A small robot's hand is a claw with one fixed and one moving finger. This is the fixed one, which also houses the drive. Datum: the middle of the floor of the forearm's channel, which opens down and is 23 mm wide inside.

- Four 2.2 mm tapping screws come down through 2.4 mm holes in the floor, 12 mm to each side, 5 mm ahead and behind.
- Moving finger's pivot: fore and aft, 21 mm outward, 19 below. Its side walls are 37 mm apart inside.
- Micro servo, 23 x 12 mm: lug holes 28 apart, output 8.6 from the nearer. Its horn face, 15 mm above the lugs' seat, lies 18.5 ahead. Its 8 x 3 mm plug goes up the arm.
- Opposite, a bush with an M3 centre screw seats 18.2 mm behind.
- Rubber tips, 15 x 4 x 1 mm, 18.5 ahead and behind, lie on a line from 9 outward and 113 below to 4 outward and 97 below. With the claw shut, the other finger's meet them at the lower end only.
- Grip: 3.5 N at stall; load 50 g.
- 80 a year, half of them turned round for the other hand.

Finger, servo mount and bearing post have to stay in line, so they are one piece. Its curved hollow shape would need a mould with slides; at 80 a year it is printed in PA12.

The finger is a trough 41 mm wide with side walls of 2 mm, open toward the grip. Its root is 22 mm wide and 33 long, and fits the channel with 0.5 mm a side, which would let it turn by 1.7 degrees. The four screws have only 0.1 mm a side in their holes and stop it at 0.4 degrees, so they hold the finger and take the twist too; the channel only backs them up.

The servo's lugs sit on a bulkhead 3.5 mm ahead of the middle, which puts the horn on the moving finger's wall. The bulkhead is 7.5 mm thick: a 9.5 mm tapping screw has 7 mm left after the lug. Behind the servo a post takes an M3 insert for the bush, so the moving finger is held on both sides.

Openings of 11 x 4.5 mm in the palm pass the plug. Ledges widen the walls under the rubber tips, which lie 0.5 mm deep in their seats. Six pairs of holes, from 11 down to 2 mm, run along the sides.

CAD program (CadQuery, mm):

```python
"""Inner finger. Fixed to the forearm; it holds the claw's servo.
The origin lies 24 above the middle of the channel's floor; x points outward, y to the rear, z up."""

import cadquery as cq

T = 1.5
PILOT = 1.7
M3_INSERT = 4
EAR = 11
FOREARM = 22.5
WRIST_SCREWS = [(x, y) for x in (-12, 12) for y in (-5, 5)]
PALM_WAY = ((-16, -5), (13.8, 18.3))  # x and y of the palm's openings, which pass the servo's plug of 8 x 3
PALM, CLAW_X, CLAW_Z, CLAW_HALF, CLAW_WALL, HUB = 30, 21, 43, 20.5, 2, 13.5
INNER_BACK = ((-19, -PALM), (-21, -49), (-18, -83), (-11, -108), (-2, -128), (6, -139))
INNER_EDGE = ((9, -137), (4, -121), (0, -103), (-1.5, -83), (-1, -67), (2, -53))
INNER_HOLES = ((-9.5, -63, 11), (-9, -79, 8), (-7.5, -93, 6), (-4.5, -107, 4.5), (-0.5, -119, 3), (3.5, -129, 2))
MICRO_LUGS = (-19.2, 8.6)
MICRO_TOP = 15
MICRO_SEAT, BULKHEAD = MICRO_TOP - CLAW_HALF + CLAW_WALL, 7.5
FINGERTIP, FINGERTIP_SEAT, FINGER_BLEND = (15, 4, 1), 0.5, 1.4  # the rubber tips are half sunk in the gripping edges


def beside(curve, gap):
    """Points of the curve that runs gap to the left of a flowing one."""
    edge = cq.Edge.makeSpline([cq.Vector(*p) for p in curve])
    return [(edge.positionAt(k / 8) + cq.Vector(0, 0, gap).cross(edge.tangentAt(k / 8))).toTuple()[:2] for k in range(9)]


def front(y):
    """A workplane for a front view (x, z) at y; it extrudes towards the front (-y)."""
    return cq.Workplane("XZ", origin=(0, y, 0))


def block(xs, ys, zs):
    return cq.Workplane(origin=(xs[0], ys[0], zs[0])).box(xs[1] - xs[0], ys[1] - ys[0], zs[1] - zs[0], centered=False)


inner, pad = CLAW_HALF - CLAW_WALL, -FOREARM - T

# the finger's full body, with the edges of its back rounded
body = (
    front(CLAW_HALF)
    .moveTo(*INNER_BACK[0])
    .spline(INNER_BACK[1:], includeCurrent=True)
    .lineTo(*INNER_EDGE[0])
    .spline(INNER_EDGE[1:], includeCurrent=True)
    .lineTo(12, -49)
    .lineTo(14, -PALM)
    .close()
    .extrude(2 * CLAW_HALF)
    .cut(front(CLAW_HALF).moveTo(CLAW_X, -CLAW_Z).circle(HUB + 0.6).extrude(2 * CLAW_HALF))
    .edges()
    .filter(lambda e: e.geomType() == "BSPLINE" and e.Length() > 100)
    .fillet(FINGER_BLEND)
)

back = beside(INNER_BACK, 1.6)
finger = body.cut(
    front(inner)
    .moveTo(*back[0])
    .spline(back[1:], includeCurrent=True)
    .lineTo(30, -150)
    .lineTo(30, -30)
    .close()
    .extrude(2 * inner)
)
for x, z, d in INNER_HOLES:
    finger = finger.cut(front(CLAW_HALF + 1).moveTo(x, z).circle(d / 2).extrude(2 * CLAW_HALF + 2))

finger = finger.union(block((-18.5, 8), (-inner - 0.2, inner + 0.2), (-PALM - 1.6, -PALM)))
finger = finger.union(block((0, 24), (0.3 - inner, inner - 0.3), (-PALM - 1.6, -PALM)))
root = block((-16.5, 16.5), (-EAR, EAR), (-PALM, pad)).edges("|X and >Z").chamfer(1.5)
finger = finger.union(root)  # the root, in the wrist channel

bulkhead = (
    front(MICRO_SEAT + BULKHEAD)
    .polyline([(-4, -PALM - 1), (24, -PALM - 1), (CLAW_X + 12, 6 - CLAW_Z), (CLAW_X + 12, -CLAW_Z - 4), (-4, -CLAW_Z - 4)])
    .close()
    .pushPoints([(CLAW_X + x, -CLAW_Z) for x in MICRO_LUGS])
    .circle(PILOT / 2)
    .extrude(BULKHEAD)
    .edges("|Y and (>X or <Z)")
    .fillet(2)
)
window = cq.Workplane(origin=(CLAW_X - 5.3, 0, -CLAW_Z - 2)).box(23.4, 20, 16.8).edges("|Y").fillet(0.3)
finger = finger.union(bulkhead.cut(window))

post = (
    front(inner - 0.3)
    .polyline([(CLAW_X - 9, -PALM - 1), (CLAW_X + 3, -PALM - 1), (CLAW_X + 5.5, -CLAW_Z - 5), (CLAW_X - 5, -CLAW_Z - 5)])
    .close()
    .moveTo(CLAW_X, -CLAW_Z)
    .circle(M3_INSERT / 2)
    .extrude(5)
    .edges("|Y and >X")
    .fillet(5)
    .edges(cq.selectors.NearestToPointSelector((CLAW_X - 5, inner - 2.8, -CLAW_Z - 5)))
    .fillet(4)
)
finger = finger.union(post)  # carries the outer finger's bush

finger = finger.cut(front(-10).moveTo(CLAW_X + MICRO_LUGS[0], -CLAW_Z).circle(4.5 / 2).extrude(20))  # for the driver
finger = finger.cut(cq.Workplane(origin=(0, 0, pad)).pushPoints(WRIST_SCREWS).circle(PILOT / 2).extrude(-9))
finger = finger.cut(block((-7, 7), (-7.5, 7.5), (-PALM, pad)))
for s in (1, -1):  # the lead takes the rear one
    finger = finger.cut(block(PALM_WAY[0], sorted(s * y for y in PALM_WAY[1]), (-PALM - 2, -PALM)))

# ledges that widen the side walls under the rubber tips, and the tips' seats in them
length, width = FINGERTIP[:2]
(tip_x, tip_z), (root_x, root_z) = INNER_EDGE[:2]
way = cq.Vector(root_x - tip_x, 0, root_z - tip_z).normalized()
tips = cq.Workplane(cq.Plane((tip_x, 0, tip_z), way, cq.Vector(0, 1, 0).cross(way))).workplane(offset=-FINGERTIP_SEAT)
tip_y = CLAW_HALF - width / 2
ledges = tips.pushPoints([(1 + length / 2, s * tip_y) for s in (1, -1)]).rect(length, width).extrude(-1.2)
seats = (
    tips.pushPoints([(1 + (length + 0.2 - 3) / 2, s * tip_y) for s in (1, -1)])
    .rect(length + 3.2, width + 0.4)
    .extrude(2)
)
finger = finger.union(ledges.intersect(body)).cut(seats)

result = finger
```
